A light robot's tail runs on a 13 mm roller with a rubber tread, and this is the roller's core.
- It turns on a fixed steel pin, 2 mm across, with no separate bearing and no regular oiling.
- The pin is held between two plastic cheeks at least 7.1 mm apart, which must not rub on the tread.
- The tread is a ring 6 mm wide with a bore of 8.15 mm. It should be stretched by about 3% to stay on.
- The load is 18 N at most, when someone leans on the robot; otherwise well under 1 N.
- Indoor dust is to be expected.
- 20,000 a year.

Running dry on steel points to acetal, moulded in one piece with its bearing. The bore is 2.15 mm, and over its 6.8 mm length the worst load gives 18 / (2 × 6.8) = 1.3 MPa.

The rim is 8.4 mm across, 3% over the tread's bore, and 6 mm wide like the tread. The middle stands out 0.4 mm further on each side. It meets the cheeks first and keeps the rubber off them, with 0.3 mm of play in all.

A groove 0.8 mm deep in each side separates a 1 mm rim from a centre 4.2 mm across. Between the grooves the core is still 4.4 mm wide and about 3 mm thick from bore to rim. It cools slowly there, so the roundness of the bore is to be tested. Both sides are alike, so it can go in either way round. The mould parts in the middle of the rim, where the tread covers the line.

CAD program (FreeCAD, mm):

```python
"""Roller hub."""

import FreeCAD as App
import Part
from FreeCAD import Vector

PIN_D = 2  # the fixed steel pin
PIN_RUN = PIN_D + 0.15
ROLLER_W = 6
ROLLER_HUB_D = 8.4
ROLLER_HUB_W = 6.8
ROLLER_WEB = 1.6
ROLLER_NAVE_D = 4.2
ROLLER_RIM_T = 1

rim, inner = ROLLER_HUB_D / 2, ROLLER_HUB_D / 2 - ROLLER_RIM_T
upper = [
    (rim - 0.05, ROLLER_W / 2),
    (inner, ROLLER_W / 2),
    (inner - 0.05, ROLLER_W / 2 - ROLLER_WEB / 2),
    (ROLLER_NAVE_D / 2, ROLLER_W / 2 - ROLLER_WEB / 2),
    (ROLLER_NAVE_D / 2 - 0.05, ROLLER_HUB_W / 2),
    (PIN_RUN / 2, ROLLER_HUB_W / 2),
]
lower = [(x, -z) for x, z in reversed(upper)]
points = [Vector(x, 0, z) for x, z in [(rim, 0)] + upper + lower + [(rim, 0)]]
profile = Part.Face(Part.makePolygon(points))
hub = profile.revolve(Vector(0, 0, 0), Vector(0, 0, 1), 360)

result = hub
Part.show(result)
```
